Please design the pinion for one of the servomotors in a robot's elbow. It should stay with the motor when that is pulled out for service. Distances are from the motor's mounting face.

The motor's hollow shaft ends at 18 mm and has a 15 mm socket, 26 mm deep, with a 5 mm cross hole at 10 mm. The pinion turns a wheel of 152 teeth, module 1, whose teeth lie at 54 to 66 mm, on an axis 85 mm away. A second wheel on that same axis, 149 mm across, lies in between at 24 to 36 mm and turns at another speed; the pinion must pass it, also while going in.

Peak torque is 8.2 N m, reversing. It runs in oil, with no bearing beyond the motor's own. Yearly need: 1,500.

85 mm between axes leaves 18 teeth for the pinion, 20 mm over their tips. Beside the second wheel there is 85 - 74.5 = 10.5 mm, so the tips slip past with 0.5 mm to spare. The neck is 19 mm across and runs with 1 mm of air.

The teeth hang out at 60 mm. They see 8.2 / 0.009 = 910 N, or 970 N with the separating force. Where the shank enters the motor, 42 mm back, that bends 15 mm of steel at about 120 MPa. 42CrMo4 takes it, and I keep the neck as thick as the gap allows for stiffness.

The shank is ground 0.03 mm over the socket and shrunk in, which carries the torque. A pin through the reamed 5 mm hole secures it.

The teeth are hobbed, 14 mm wide to cover the wheel by 1 mm each side. An 11 mm groove just under root size lets the hob run out before the neck.

CAD program (build123d, mm):

```python
"""Motor pinion 5."""

import math
from typing import NamedTuple
from build123d import *

X, Y, Z = Vector(1, 0, 0), Vector(0, 1, 0), Vector(0, 0, 1)
CUT = Mode.SUBTRACT
PITCH = {3: 0.5, 4: 0.7, 5: 0.8, 6: 1, 8: 1.25, 10: 1.5, 12: 1.75, 16: 2, 20: 2.5}  # ISO 261
DRILL_POINT = 140
LEAD_IN = 0.5
SHRINK = 0.03  # pinions in the motors' shafts


class Holes(NamedTuple):
    """Like holes: their mouths, the way out of the metal, diameter or thread, and depth."""
    at: list
    out: Vector
    d: float
    depth: float
    kind: str = "plain"
    through: bool = False
    fine: float = 0
    point: float = DRILL_POINT

    @property
    def pitch(self):
        return self.fine or PITCH[self.d]


class Steps(NamedTuple):
    """A turned piece from z = start: (diameter, up to z) outside and inside."""
    start: float
    outside: list
    inside: list = []
    chamfer: float = LEAD_IN


class Spur(NamedTuple):
    module: float
    teeth: int
    start: float
    end: float
    spline: bool = False

    @property
    def thinned(self):
        return 0 if self.spline else self.module * SPUR_PLAY / 2


class Servo(NamedTuple):
    frame: float
    length: float
    flange: float
    pilot: float
    circle: float
    screw: int
    nose: float
    socket: float
    pin: float


def polar(radius, angle, centre=(0, 0)):
    return centre[0] + radius * math.cos(math.radians(angle)), centre[1] + radius * math.sin(math.radians(angle))


def rect(u0, u1, v0, v1, r=0):
    return [(u0, v0, r), (u1, v0, r), (u1, v1, r), (u0, v1, r)]


SMALL = Servo(frame=100, length=175, flange=10, pilot=60, circle=115, screw=6, nose=24, socket=15, pin=5)
NOSE_LENGTH = 18
SOCKET_DEPTH = 26
CROSS_PIN_AT = 10
SPUR_PLAY = 0.05  # times the module, in each mesh; only the teeth of these gears are hardened, so their bodies keep their size
RUN_OUT = 11  # for the hob
WRIST_MOTOR_FACE = 66
WHEEL_6, WHEEL_4, WHEEL_5 = Spur(1, 147, 90, 102), Spur(1, 152, 105, 117), Spur(1, 152, 120, 132)  # the pinion of motor 5 passes the first
MOTOR_SPAN = 85
WHEELS = {4: WHEEL_4, 5: WHEEL_5, 6: WHEEL_6}


def plane_at(axis, level):
    """The sketch plane across an axis: (y, z) across x, (x, z) across y, (x, y) across z."""
    return Plane.YZ.offset(level) if axis == X else Plane.XZ.offset(-level) if axis == Y else Plane.XY.offset(level)


def corners_of(outline):
    """For each corner (u, v, radius): where its arc begins, its middle and its end, or just the sharp corner."""
    out = []
    for before, here, after in zip(outline[-1:] + outline[:-1], outline, outline[1:] + outline[:1]):
        p, r = Vector(here[:2]), here[2] if len(here) > 2 else 0
        a, b = (Vector(before[:2]) - p).normalized(), (Vector(after[:2]) - p).normalized()
        half = math.radians(a.get_angle(b)) / 2
        out.append([p + a * (r / math.tan(half)), p + (a + b).normalized() * (r / math.sin(half) - r), p + b * (r / math.tan(half))] if r else [p])
    return out


def sketch_of(outline, plane=Plane.XY):
    corners = corners_of(outline)
    with BuildSketch(plane) as sketch:
        with BuildLine():
            for here, after in zip(corners, corners[1:] + corners[:1]):
                if len(here) == 3:
                    ThreePointArc(*here)
                if (here[-1] - after[0]).length > 1e-6:
                    Line(here[-1], after[0])
        make_face()
    return sketch.sketch


def revolved(axis, profile, centre=(0, 0), mode=Mode.ADD):
    """Revolves a profile of (radius, level, corner radius) about an axis through centre."""
    across = plane_at(axis, 0)
    origin = across.from_local_coords(centre)
    seam = across.x_dir * 0.6 - across.y_dir * 0.8
    revolve(sketch_of(profile, Plane(origin, x_dir=seam, z_dir=seam.cross(axis))).face(), Axis(origin, axis), mode=mode)


def ring(start, end, bore, outside, mode=Mode.ADD):
    revolved(Z, rect(bore / 2, outside / 2, start, end), mode=mode)


def drilled_size(holes):
    """Diameter and full depth of the drill."""
    if holes.kind == "tap":
        return round(holes.d - holes.pitch, 1), holes.depth + 3 * holes.pitch * (not holes.through)
    if holes.kind == "ream":
        return round(holes.d) - 0.15, holes.depth
    return holes.d, holes.depth


def drilled(*sets):
    tools = []
    for holes in sets:
        r, (core, deep) = holes.d / 2, drilled_size(holes)
        profile = [(0, 0), (r, 0), (r, -holes.depth)]
        if holes.through or holes.kind == "flat":
            profile += [(0, -holes.depth)]
        else:
            profile += [(core / 2, -holes.depth), (core / 2, -deep)] * (holes.kind == "tap")
            profile += [(0, -deep - core / 2 / math.tan(math.radians(holes.point / 2)))]
        tool = Solid.revolve(sketch_of(profile, Plane.XZ).face(), 360, Axis.Z)
        tools += [Plane(at, z_dir=holes.out).location * tool for at in holes.at]
    if tools:
        add(tools, mode=CUT)


def step_line(start, steps, inward, lead=LEAD_IN):
    """(radius, z) along stepped diameters, with a lead-in on each edge that stands out."""
    line, sign = [], -1 if inward else 1
    for k, (d, end) in enumerate(steps):
        r, begin = d / 2, steps[k - 1][1] if k else start
        first, last = (d > 0 and (not 0 <= n < len(steps) or sign * (d - steps[n][0]) > 2 * lead) for n in (k - 1, k + 1))
        line += [(r - sign * lead, begin), (r, begin + lead)] if first else [(r, begin)]
        line += [(r, end - lead), (r - sign * lead, end)] if last else [(r, end)]
    return line


def lines_of(steps):
    """The outer and the inner line of a turned piece, each with z rising."""
    return step_line(steps.start, steps.outside, False, steps.chamfer), step_line(steps.start, steps.inside or [(0, steps.outside[-1][1])], True)


def turned(outer, inner):
    while len(inner) > 2 and inner[0][0] == inner[1][0] == inner[2][0] == 0:
        inner = inner[:1] + inner[2:]
    revolved(Z, outer + inner[::-1])


def flank(module, teeth, shift, low, high, thinned):
    """Radius and half angle of a tooth from its root to its tip: a radial foot under the base circle, then the involute in one arc or two."""
    pitch, pressure = module * teeth / 2, math.radians(20)
    base, root, tip = pitch * math.cos(pressure), pitch + (shift - low) * module, pitch + (shift + high) * module
    thick = (math.pi / 2 + 2 * shift * math.tan(pressure) - thinned / module) / teeth + math.tan(pressure) - pressure
    (first, last), steps = (math.sqrt(max(r / base, 1) ** 2 - 1) for r in (root, tip)), 4 if root < base else 2
    rolls = [first + (last - first) * k / steps for k in range(steps + 1)]
    return [(root, math.degrees(thick))] * (root < base) + [(base * math.hypot(1, t), math.degrees(thick - t + math.atan(t))) for t in rolls]


def flank_edges(points):
    foot = 1 - len(points) % 2
    return [Edge.make_line(*points[:2]) for _ in range(foot)] + [Edge.make_three_point_arc(*points[k:k + 3]) for k in range(foot, len(points) - 1, 2)]


def tip_of(gear):
    return gear.module * (gear.teeth + 2)


def relief_of(gear):
    """A diameter just under the roots."""
    return gear.module * (gear.teeth - 2.6)


def toothed(count, side):
    """The outline of a gear, with a tooth on +x."""
    step, edges = 360 / count, []
    for k in range(count):
        up, down = [polar(r, k * step - a) for r, a in side], [polar(r, k * step + a) for r, a in side]
        edges += flank_edges(up) + flank_edges(down)
        edges += [Edge.make_line(up[-1], down[-1]), Edge.make_line(down[0], polar(side[0][0], (k + 1) * step - side[0][1]))]
    return Wire(edges)


def hobbed(gear, run_out=0):
    """Cuts the tooth gaps, and a groove for the hob before (-1) or behind them (1)."""
    gaps = Face(Wire.make_circle(tip_of(gear) / 2 + 1), [toothed(gear.teeth, flank(gear.module, gear.teeth, 0, 1.25, 1.1, gear.thinned))])
    extrude(Pos(0, 0, gear.start) * gaps, gear.end - gear.start, dir=Z, mode=CUT)
    if run_out:
        edge = gear.end if run_out > 0 else gear.start
        ring(edge, edge + run_out * RUN_OUT, relief_of(gear), tip_of(gear) + 1, CUT)


def geared(steps, gear, run_out=0):
    turned(*lines_of(steps))
    hobbed(gear, run_out)


def cross_hole(motor, diameter):
    return Holes([Vector(diameter / 2, 0, CROSS_PIN_AT)], X, motor.pin, diameter, "ream", True)


MOTOR_PINIONS = {n: Spur(w.module, round(2 * MOTOR_SPAN / w.module) - w.teeth, w.start - 1 - WRIST_MOTOR_FACE, w.end + 1 - WRIST_MOTOR_FACE) for n, w in WHEELS.items()}
PINION_BODY = 19


def pinion_steps(motor, body, gear):
    return Steps(NOSE_LENGTH - SOCKET_DEPTH + 1, [(motor.socket + SHRINK, NOSE_LENGTH), *body, (tip_of(gear), gear.end)])


def motor_pinion(motor, body, gear):
    with BuildPart() as part:
        geared(pinion_steps(motor, body, gear), gear, -(body[-1][0] > relief_of(gear)))
        drilled(cross_hole(motor, motor.socket + 1))
    return part.part


def wrist_pinion(n):
    return SMALL, [(PINION_BODY, MOTOR_PINIONS[n].start)], MOTOR_PINIONS[n]


result = motor_pinion(*wrist_pinion(5))
```
